The right floor of a desktop robot arm's box carries the 950 g battery that keeps the arm from tipping. Positions are from the box's centre at table height. The battery lies on its side, centred at x 58.5: 60 mm in x, 178 in y and 34 high, though either plan size may be 1 mm more. The deck above it is at z 43, and 1 mm must stay for pressed foam. The floor's top meets posts at z 12, with M3 screws at (74, ±105.5), (103.5, ±62) and (14, ±105.5). The walls round it are 219.2 mm apart in y and end at x 107.6, with 29.6 mm corners; the left floor ends at x 3.8, and parts of this length vary by up to 0.7 mm. Rubber feet, 16 mm across and 8 high, go under it at z 8, at (99, ±78) and (56, ±101). The rooms are dry, and we make 20 a year.

Height settles the shape. On top of a plain floor the battery would reach z 46, which is 3 mm into the deck. So it stands in a sunken tray with its base at z 8, and ends at z 42.

- The tray is 61.5 x 179.5 mm inside, 0.75 mm of play on each side, which still takes a battery 1 mm larger. The 4 mm floor forms its rim and stops the battery sliding.
- Its bottom is 2.5 mm thick and hangs to z 5.5, clear of the table. At 64.7 mm wide outside, it clears the nearest feet by 0.15 mm.
- The plate keeps 0.4 mm from the walls, and its holes are 3.8 mm for M3 screws, so that prints of slightly different length still go together.

It is printed in PLA with the top face on the bed and the tray supported.

CAD program (CadQuery, mm):

```python
"""Floor right."""

import cadquery as cq

BOX_L, BOX_W, BOX_R = 220, 224, 32
WALL = 2.4
FLOOR_Z, FLOOR_T = 8, 4
FLOOR_PLAY, BOX_HOLE = 0.4, 3.8  # room at the walls, and wide holes for M3: two prints of this length differ by up to 0.7
SEAM_X, SEAM_GAP = 4, 0.4
LUG_X = 14
POST_Y = 105.5
SIDE_POST = (103.5, 62)
RIGHT_POSTS = [(x, s * y) for x, y in ((74, POST_Y), SIDE_POST) for s in (-1, 1)]
BATTERY_X = 58.5
BATTERY_SIZE = (60, 178, 34)
TRAY_WALL = 1.6
TRAY_FLOOR = 2.5
TRAY_PLAY = 0.75  # on each side: such batteries are sold up to 1 mm larger in either plan size
LEAD_IN = 0.4
FLOOR_TOP = FLOOR_Z + FLOOR_T
LOW_LUGS = [(LUG_X, s * POST_Y) for s in (-1, 1)]


def lengthwise(half):
    """A half of the box, turned a quarter about z so that its long side lies along x: the box's x becomes y, and its y becomes -x."""
    return half.rotate((0, 0, 0), (0, 0, 1), 90)


def floor(posts):
    inset = WALL + FLOOR_PLAY
    seam, wall = SEAM_X + SEAM_GAP / 2, BOX_L / 2 - inset
    return (
        cq.Workplane("XY", origin=((seam + wall) / 2, 0, FLOOR_Z))
        .rect(wall - seam, BOX_W - 2 * inset)
        .extrude(FLOOR_T)
        .faces(">X")
        .edges("|Z")
        .fillet(BOX_R - inset)
        .faces("<Z")
        .edges()
        .chamfer(0.3)
        .faces(">Z")
        .workplane(origin=(0, 0, FLOOR_TOP))
        .pushPoints(posts)
        .hole(BOX_HOLE)
    )


width, length = BATTERY_SIZE[0] + 2 * TRAY_PLAY, BATTERY_SIZE[1] + 2 * TRAY_PLAY
# a sunken tray for the battery
tray = (
    cq.Workplane("XY", origin=(BATTERY_X, 0, FLOOR_Z))
    .rect(width + 2 * TRAY_WALL, length + 2 * TRAY_WALL)
    .extrude(-TRAY_FLOOR)
)
pocket = cq.Workplane("XY", origin=(BATTERY_X, 0, FLOOR_Z)).rect(width, length).extrude(FLOOR_T)
pocket_rim = cq.selectors.BoxSelector(
    (BATTERY_X - width / 2 - 1, -length / 2 - 1, FLOOR_TOP - 1),
    (BATTERY_X + width / 2 + 1, length / 2 + 1, FLOOR_TOP + 1),
)
right = (
    floor(RIGHT_POSTS + LOW_LUGS)
    .union(tray)
    .cut(pocket)
    .faces(">Z")
    .edges(pocket_rim)
    .chamfer(LEAD_IN)
)

result = lengthwise(right)
```
